Insulate the outdoor face of a 1 mm steel partition in an air conditioner, 3,000 a year. Allow 30 K across it. The face spans x = ±102 from the centreline and is flat upward from z = 147.2 above the unit's underside.

The condenser core's rear is 28 in front of the steel; keep at least 23 free for its air. Its upper arms start at z = 352. Its two lower arms, 24 wide, bear on the steel at x = -56 and 24, z = 178 to 192. Above that they bend forwards, and the bends reach z = 195.7 at 4 in front of the steel. They arrive 8 to the left and slide right.

Also on this face:
- 8 mm screw heads and nuts: x = -49.3 and 64.3 at z = 212 and 244; x = -76 and 4 at z = 290; x = 52 at z = 276 and 348
- 12 mm square tie mounts: (88, 262), (20, 163), (84, 160)
- a 12 mm grommet: (88, 310)

A motor drive behind the steel, 52 wide, centred on (52, 312), must shed 10 W forwards.

The steel needs insulating everywhere except where something touches it or has to lose heat through it. I die cut one pad, 204 x 201, from 4 mm self-adhesive closed-cell EPDM foam, which does not soak up water.

Four mm leaves 28 - 4 = 24 for the condenser's air. With an assumed 0.04 W/mK and 0.035 m² of foam, at most 0.04 / 0.004 x 0.035 x 30 = 10.5 W leaks through it.

The windows for the lower arms are 34 wide, with 1 to spare on the right and 9 on the left, because the arms come in 8 to the left. They are 20 high, from z = 177 to 197, which clears the arms' bends by 1.3. Windows 18 high would end at z = 195, and the bends would press 0.7 into the foam above. A window 48 wide, open at the top edge, leaves the steel bare in front of the drive, but for 2 at each side, and also clears its two nuts. Other heads and nuts get 10 mm holes, and the tie mounts 14 mm squares.

The pad ends at z = 349, below the upper arms. No strip of foam is narrower than 5, more than its thickness, so it can be cut and handled without tearing.

The part in CadQuery (millimetres):

```python
"""Partition lining. The drive sheds its heat through a window.

The pad is drawn lying flat: y here is the height z above the unit's underside, and z here runs forward from the steel.
"""

import cadquery as cq

T = 1.0
STEP = 146
WALL_X = 101
OPEN_TOP = 361
LINING = 4
SIDES = (-1, 1)
COND_X = -16
COND_Z = 274
EAR_X, EAR_Z = 40, 89
EVAP_Z = 212
PLATES, PLATE_T, PLATE_PITCH = 76, 0.15, 1.5
PACK_L = (PLATES - 1) * PLATE_PITCH + PLATE_T
END_SCREWS = [(8, 0), (8, 32)]
DRIVE = (52, 312)
HEATER = (-36, 275)
HEATER_LUGS = 80
MOTOR_LEAD_HOLE = (88, 310)

END_PLATES = (-PACK_L / 2 - T, PACK_L / 2)
LOW_EARS = [(COND_X + s * EAR_X, COND_Z - EAR_Z) for s in SIDES]
EVAP_SEATS = [(p + x, EVAP_Z + z) for p in END_PLATES for x, z in END_SCREWS]
UNIT_SEATS = [(HEATER[0] + s * HEATER_LUGS / 2, HEATER[1] + 15) for s in SIDES]


def foam(outline, t, windows=(), holes=()):
    """A die-cut pad; windows are (x, y, width, height), holes (x, y, diameter)."""
    pad = cq.Workplane("XY").polyline(outline).close().extrude(t)
    for x, y, width, height in windows:
        pad = pad.cut(cq.Workplane("XY").center(x, y).rect(width, height).extrude(t))
    pad = pad.edges("|Z").fillet(1)
    for x, y, d in holes:
        pad = pad.cut(cq.Workplane("XY").center(x, y).circle(d / 2).extrude(t))
    return pad


def corners(x0, x1, y0, y1):
    return [(x0, y0), (x1, y0), (x1, y1), (x0, y1)]


TIES = {  # the place of each tie mount on the front of the partition
    "m1": (88, 262),
    "m2": (20, 163),
    "c1": (84, 160),
}

windows = [(*DRIVE, 48, 84), *[(x - 4, z + 2, 34, 20) for x, z in LOW_EARS]]
windows += [(x, z, 14, 14) for x, z in TIES.values()]
holes = [(*MOTOR_LEAD_HOLE, 14), *[(x, z, 10) for x, z in EVAP_SEATS + UNIT_SEATS]]

result = foam(corners(-WALL_X - T, WALL_X + T, STEP + 2, OPEN_TOP - 12), LINING, windows, holes)
```
